- Leads a Ø20 torch cable through the last joint of a welding robot and keeps the joint's grease off it.
- Datum: front face of the plate that holds the tube; z forward.
- Plate: 8 mm thick, Ø28 bore. It stands still.
- Gear and input shaft: Ø30 bore from z 5 to 63, turning at up to 3,150 rpm.
- Tool flange, up to 105 rpm: a rotary seal for a Ø28 shaft from z 75 to 79, then a Ø28.4 bore to z 82. The next part starts at z 82.5.
- The cable enters from behind at changing angles, and twists 220° each way.
- Needed: 300 a year.

A 20 mm cable inside a 30 mm spinning bore leaves 5 mm a side. I share it out as 2 mm of air round the cable, a 2 mm wall and 1 mm to the shaft: Ø24 inside, Ø28 outside.

The rear 8 mm are 28.05 mm and pressed into the plate. A collar, Ø31 and 1.5 mm thick, sets the depth and ends well before the gear. The tube stops at z 81.5, inside the flange's 28.4 mm bore. With 0.2 mm of play there, the flange steadies the free end if the cable pushes it aside.

The seal runs at only π × 0.028 × 105/60 = 0.15 m/s, so anodised aluminium serves as its track and no steel sleeve is needed.

The rear mouth opens for the cable with a 1.5 mm radius, polished before anodising; the 2 mm wall has room for it. A 1.2 mm chamfer isn't enough: the bent cable would bear on the corner between chamfer and bore, and its twisting would chafe the jacket through to the welding conductor. The front edge is chamfered 0.8 mm so that it doesn't cut the seal's lip when the flange goes on.

The part in CadQuery (millimetres):

```python
"""Guide tube."""

import cadquery as cq

FLANGE_X = 100  # wrist centre to the tool flange
PRESS = 0.05
SLOT_FLOOR = 15
GUIDE_FLOOR = 8
GUIDE_TUBE_D = 28
GUIDE_TUBE_BORE = 24
MOUTH_ROUND = 1.5  # polished: the bent cable bears and twists on it
GUIDE_TUBE_END = FLANGE_X - 3.5 - SLOT_FLOOR  # the tool flange steadies its far end

seat = cq.Workplane("XY").circle((GUIDE_TUBE_D + PRESS) / 2).extrude(-GUIDE_FLOOR).faces("<Z").edges().chamfer(0.3)
collar = cq.Workplane("XY").circle((GUIDE_TUBE_D + 3) / 2).extrude(1.5)
tube = cq.Workplane("XY").circle(GUIDE_TUBE_D / 2).extrude(GUIDE_TUBE_END).faces(">Z").edges().chamfer(0.8)
bore = (
    cq.Workplane("XY")
    .workplane(offset=-GUIDE_FLOOR)
    .circle(GUIDE_TUBE_BORE / 2)
    .extrude(GUIDE_FLOOR + GUIDE_TUBE_END)
)

result = (
    tube.union(collar)
    .union(seat)
    .cut(bore)
    .faces("<Z")
    .edges(cq.selectors.RadiusNthSelector(0))
    .fillet(MOUTH_ROUND)  # the bore's rear edge
)
```
